On a cabinet fan, this part carries the three-pole mains terminal, whose keys a fitter presses by thumb toward the fan. It stands on the fan's round duct, 117 mm in diameter, between two flanges 32 mm apart; the terminal's centre line is a radius of the duct, and a 3.5 mm fan screw runs parallel to the fan's axis, 74.1 mm from it and 15° round from that radius. The terminal has a flat base 19 mm across and 27.5 mm along the axis, with two 3.2 mm holes 9.5 mm apart along the axis through 5 mm webs, counterbored 5.8 mm above. No earthed metal may come between the poles, and 50,000 are needed a year.

Plastic keeps earthed metal away from the poles, and next to mains it has to be flame retardant, so the bracket is injection moulded in PC-ABS V0.

Its shelf is 18 x 31.7 mm, which leaves 0.3 mm of play between the flanges. A saddle cut to the duct's radius takes the thumb's push straight into the duct. The shelf is hollow below, with a 1.8 mm roof, so that it does not sink as it cools.

Two 3 mm studs pass through the terminal's webs and are heat-staked to 4.6 mm heads inside the counterbores, which saves two screws and keeps metal out from between the poles.

At one end a 2.4 mm cheek reaches sideways to the fan screw. Its 3.8 mm eye has 2 mm of wall round it, and the screw that holds the fan also stops the bracket from turning or lifting off. A slide pin in the mould forms the eye.

CAD program (build123d, mm):

```python
"""Terminal bracket. Stands on the duct between the fan's flanges; the corner screw runs through its eye.

The origin is on the shelf's top, under the terminal's middle and 62 mm from the fan's axis; z runs outward, y along that axis to the rear.
"""

from math import radians, tan
from build123d import *

WALL = 1.8
DRAFT = 1
RIB_DRAFT = 0.6
BLEND = 0.6
PLAY = 0.3
STAKE_D, STAKE_STOCK = 4.6, 1.5  # a heat-staked head, and the diameters of stud that make it
FAN_DEPTH = 38
FAN_FLANGE = 3
FAN_PITCH = 104.8
FAN_Y = 23.5
DUCT_R = 58.5
DUCT_BLEND = 0.8
SCREW_D = 3.5
TERMINAL_ANGLE, TERMINAL_R, TERMINAL_Y = 60, 62, 44
POLE_PITCH = 9.5
WEB_H = 5
SHELF_W, CHEEK_T, EYE_WALL, TERMINAL_STUD_D = 18, 2.4, 2, 3
SHELF_Y, SHELF_L = FAN_Y + FAN_FLANGE - TERMINAL_Y, FAN_DEPTH - 2 * FAN_FLANGE - PLAY


def across(y):
    """A plane parallel to the front and y behind it; it faces forward."""
    return Plane.XZ.offset(-y)


def on_duct(angle, radius, y):
    """A place on the fan's duct: x runs clockwise round it, y to the rear, z outward."""
    return Rot(0, 90 - angle, 0) * Pos(0, y, radius)


TERMINAL_SEAT = on_duct(TERMINAL_ANGLE, TERMINAL_R, TERMINAL_Y)
BRACKET_EYE = (TERMINAL_SEAT.inverse() * Pos(FAN_PITCH / 2, TERMINAL_Y, FAN_PITCH / 2)).position


def stud(d, grip, staked):
    """A stud along z: as moulded, or with its end heat-staked to a head."""
    with BuildPart() as pin:
        with BuildSketch():
            Circle(d / 2)
        extrude(amount=grip, taper=RIB_DRAFT)
        neck = d - 2 * grip * tan(radians(RIB_DRAFT))
        end = STAKE_D if staked else neck
        with BuildSketch(Plane.XY.offset(grip)):
            Circle(end / 2)
        extrude(amount=STAKE_STOCK * d * (neck / end) ** 2, taper=RIB_DRAFT)
    return pin.part


staked = True

eye, hole = BRACKET_EYE, (SCREW_D + PLAY) / 2
right, top, low = eye.X + hole + EYE_WALL, eye.Z + hole + EYE_WALL, -10
with BuildPart() as bracket:
    with BuildSketch(across(SHELF_Y)) as cheek:
        Polygon((-SHELF_W / 2, 0), (0, low), (right - 0.2, low), (right, 0), (right - 0.2, top), (2 * eye.X - right, top), align=None)
        fillet(cheek.vertices().group_by(Axis.Y)[-1], 3)
        with Locations((eye.X, eye.Z)):
            Circle(hole, mode=Mode.SUBTRACT)
    extrude(amount=-CHEEK_T)
    with BuildSketch(), Locations((0, SHELF_Y + CHEEK_T / 2)):
        Rectangle(3 * right, CHEEK_T)
    extrude(amount=top, both=True, taper=RIB_DRAFT, mode=Mode.INTERSECT)

    with BuildSketch(), Locations((0, SHELF_Y + SHELF_L / 2)):  # hollow shelf
        Rectangle(SHELF_W, SHELF_L)
    extrude(amount=low, taper=RIB_DRAFT)
    with BuildSketch(Plane.XY.offset(low)), Locations((0, SHELF_Y + SHELF_L / 2)):
        RectangleRounded(SHELF_W - 2 * WALL, SHELF_L - 2 * CHEEK_T, BLEND)
    extrude(amount=-low - WALL, taper=DRAFT, mode=Mode.SUBTRACT)
    with BuildSketch(Plane.XY.offset(-TERMINAL_R)), Locations((0, SHELF_Y)):  # saddle for the duct and its blends
        Polygon((0, 0), (DUCT_R + DUCT_BLEND, 0), (DUCT_R, DUCT_BLEND), (DUCT_R, SHELF_L - DUCT_BLEND), (DUCT_R + DUCT_BLEND, SHELF_L),
                (0, SHELF_L), align=None)
    revolve(axis=Axis((0, 0, -TERMINAL_R), (0, 1, 0)), mode=Mode.SUBTRACT)
    with GridLocations(0, POLE_PITCH, 1, 2):
        add(stud(TERMINAL_STUD_D, WEB_H, staked))

result = bracket.part
```
